A robot weighing about 1.3 t stands on this top of a welded pedestal, in a hall that is hosed down. Measured from the centre, its foot has eight M24 bolts, class 10.9, at 472 mm radius, at 35° and 55° in each quarter, and two 20 mm locating pins at the same radius at 45° and 225°, the second a diamond pin, placed within 0.2 mm. The foot rests on four pads between about 400 and 520 mm radius; its floor drains at 297 mm radius, and one screw at 320 mm is driven from below. Underneath, four 100 mm square legs stand at ±440 mm in both directions, with rails of the same width between them. An emergency stop tilts the foot with 49 kN m, about 26 kN on the worst bolt. We need 500 a year.

The top has to hold threads and pins in exact places and spread the bolts' pull into legs and rails. One S235 plate does that and welds well. I cut it 1,000 mm square, which leaves 10 mm outside the legs for the weld.

It is 25 mm thick, so an M24 bolt finds about one diameter of thread without nuts, which would foul the rails. That much thread in S235 yields at about 210 kN, and a 10.9 bolt at full torque pulls about 270 kN. The bolts must therefore be tightened only as 8.8 ones, to about 190 kN, which is still seven times the 26 kN. The 680 mm opening clears the drains, lets water fall through, and gives a key access to the screw at 320 mm.

Welding pulls a plate out of shape. The eight threads and two reamed pin holes are therefore made in a jig after welding, not with the outline. Each thread reaches 9 mm over the edge of a rail, so its core hole must be drilled 12 mm further, into the rail's rounded corner, or the tap jams there. The pin holes are 0.02 mm under size to grip the pins. The top face stays as rolled, so the robot's feet need shims for levelling.

The model, in CadQuery:

```python
"""Table."""

import math
import cadquery as cq

tight = 0.02  # dowels in their reamed holes
table_w, table_t, table_hole = 1000, 25, 680
foot_bolt_r = 472
foot_bolt_angles = (35, 55)
foot_pin_d = 20
foot_pin_angle = 45


def polar(r, angle, x=0, y=0):
    return x + r * math.cos(math.radians(angle)), y + r * math.sin(math.radians(angle))


foot_bolts = [polar(foot_bolt_r, 90 * k + a) for k in range(4) for a in foot_bolt_angles]
foot_pins = [polar(foot_bolt_r, foot_pin_angle + a) for a in (0, 180)]

# The top stays as rolled; the shims that level the robot's feet on it aren't drawn
result = (
    cq.Workplane("XY")
    .box(table_w, table_w, table_t, centered=(True, True, False))
    .edges("|Z")
    .fillet(20)
    .faces(">Z")
    .workplane(origin=(0, 0, table_t))
    .tag("top")
    .hole(table_hole)
    # Through threads
    .workplaneFromTagged("top")
    .pushPoints(foot_bolts)
    .hole(24)
    # Through holes, H7
    .workplaneFromTagged("top")
    .pushPoints(foot_pins)
    .hole(foot_pin_d - tight)
)
```
